The submerged pump of a pool cleaner has a housing of two tubular legs that rise 20° to either side from one point, the datum here. This part is its lower half, split along the leg axes. The upper half is 36.5 mm in outer radius with a 3 mm wall, and has a groove 1.2 mm wide and 2 mm deep along each side. End caps take the mouths, 49.5 mm out along each leg, in a groove for a 3 mm wall, with a web 5 mm wide and 3 mm long at the bottom. Motors 38.5 mm across lie on the axes. A 49 x 40 mm circuit board, its corners rounded to a 10 mm radius, needs its underside 19 mm below the datum and has screw holes 20 mm to each side. A filter bag passes 39 mm below. The joined housing must stay tight at 1.2 m and pass a leak test at 0.3 bar.

The leak test governs: 0.03 N/mm² across the 67 mm bore pulls on each seam with 67 x 0.03/2 = 1 N per mm. A cemented joint carries that easily, so I choose ABS, which solvent cement joins well.

A tongue 1.1 mm wide and 1.8 mm high runs along each side into the upper half's groove. It aligns the halves and gives the cement a longer path than a butt joint.

Since the split lies on the leg axes, both half tubes open upward and the core draws straight out, without slides.

The underside is cut flat 33 mm below the datum, which leaves 6 mm over the bag; the floor stays 3 mm thick there. Two posts carry the board, each with a pilot hole for a 2.9 mm screw.

A notch 5.1 mm wide at the bottom of each mouth fits over the cap's web, so the cap can't be cemented on turned.

The model, in build123d:

```python
"""Pump bottom. The datum, where the leg axes meet, lies at z = 161 (pump_z); z is up and the legs run along y."""

import math
from build123d import *

draft = 1.0
small_pilot = 2.3
pump_z, pump_tilt, pump_r, pump_wall, pump_flat_z = 161, 20, 36.5, 3, 128
mouth_s = 49.5
tongue_width, tongue_height = 1.1, 1.8  # along the seam of the two shells
clock_half, clock_length = 2.5, 3  # a web across the end cap's groove lies in a notch of the mouth and clocks the cap
board_z = 142
board_screw_x = 20
half_turn = Rot(0, 0, 180)
front_leg = Location((0, 0, pump_z), (90 - pump_tilt, 0, 0))
legs = [front_leg, half_turn * front_leg]


def tan(angle):
    return math.tan(math.radians(angle))


def post(d, z0, z1, at=(0, 0), slope=draft):
    """A round boss or core, d across at z0 and narrowing toward z1."""
    plane, height = Plane((*at, z0), x_dir=(1, 0, 0), z_dir=(0, 0, z1 - z0)), abs(z1 - z0)
    return Solid.make_cone(d / 2, d / 2 - height * tan(slope), height, plane) if slope else Solid.make_cylinder(d / 2, height, plane)


def pilot_hole(d, mouth, floor, at):
    """The hole for a thread-forming screw, d across at half its depth."""
    return post(d + abs(floor - mouth) * tan(0.6), mouth, floor, at, 0.6)


def oblong(x0, x1, y0, y1, z, radius=0):
    """A level rectangle with round corners."""
    wire = Wire.make_polygon([(x0, y0, z), (x1, y0, z), (x1, y1, z), (x0, y1, z)])
    return wire.fillet_2d(radius, wire.vertices()) if radius > 0 else wire


def slab(xs, ys, z0, z1, slope=draft, radius=0):
    """A rib, pad or pocket, full size at z0 and narrowing toward z1."""
    (x0, x1), (y0, y1), less = sorted(xs), sorted(ys), abs(z1 - z0) * tan(slope)
    return Solid.make_loft([oblong(x0, x1, y0, y1, z0, radius), oblong(x0 + less, x1 - less, y0 + less, y1 - less, z1, radius and radius - less)], ruled=True)


def along_x(outline, x0, x1):
    """A side outline (y, z), drawn out from x0 to x1."""
    return Solid.extrude(Face(Wire.make_polygon([(x0, y, z) for y, z in outline])), (x1 - x0, 0, 0))


def both_ends(shape):
    return [shape, mirror_of(shape, Plane.XZ)]


def both_sides(shape):
    return [shape, mirror_of(shape, Plane.YZ)]


def mirror_of(shape, plane):
    return shape.mirror(plane)


def pump_legs(shape, z):
    """A shape in both legs, each ending at the middle plane, and cut flat at z."""
    return both_ends((front_leg * shape) & Solid.make_box(200, 150, 150, Plane((-100, -150, z))))


def pump_tube(radius, flat_z, end=mouth_s):
    """The V of the pump's housing, or of the room in it."""
    return pump_legs(post(2 * radius, -15, end, slope=0), flat_z)


def pump_room():
    return pump_tube(pump_r - pump_wall, pump_flat_z + pump_wall, mouth_s + 1)


def under_pump_seam():
    """All that lies under the axes of the two legs."""
    # The housing is cemented from two shells, since the shop's moulds draw side cores only square to each other and the legs are 140 degrees apart
    rise = pump_z + 300 * tan(pump_tilt)
    return along_x([(-300, rise), (0, pump_z), (300, rise), (300, 0), (-300, 0)], -300, 300)


def seam_tongues(play):
    """The tongue along each side of the lower shell, from mouth to mouth; with play, its groove in the upper one."""
    x, half = pump_r - pump_wall / 2, tongue_width / 2 + play
    section = [(x + s * (half - less), v, -15) for s, less, v in ((-1, 0, 0), (1, 0, 0), (1, 0.15, tongue_height + 3 * play), (-1, 0.15, tongue_height + 3 * play))]
    tongue = Solid.extrude(Face(Wire.make_polygon(section)), (0, 0, mouth_s + 15))
    return [copy for half_length in pump_legs(tongue, pump_flat_z) for copy in both_sides(half_length)]


with BuildPart() as room:
    add(pump_room())
    add(both_sides(post(6.4, board_z, pump_flat_z, (board_screw_x, 0), -draft)), mode=Mode.SUBTRACT)
with BuildPart() as bottom:
    add(pump_tube(pump_r, pump_flat_z))
    add(under_pump_seam(), mode=Mode.INTERSECT)
    add(room.part, mode=Mode.SUBTRACT)
    add(seam_tongues(0))
    add([leg * slab((-clock_half - 0.05, clock_half + 0.05), (-pump_r - 1, -30), mouth_s - clock_length - 0.3, mouth_s + 1, -2) for leg in legs], mode=Mode.SUBTRACT)
    add(both_sides(pilot_hole(small_pilot, board_z + 1, board_z - 8.6, (board_screw_x, 0))), mode=Mode.SUBTRACT)

result = bottom.part
```
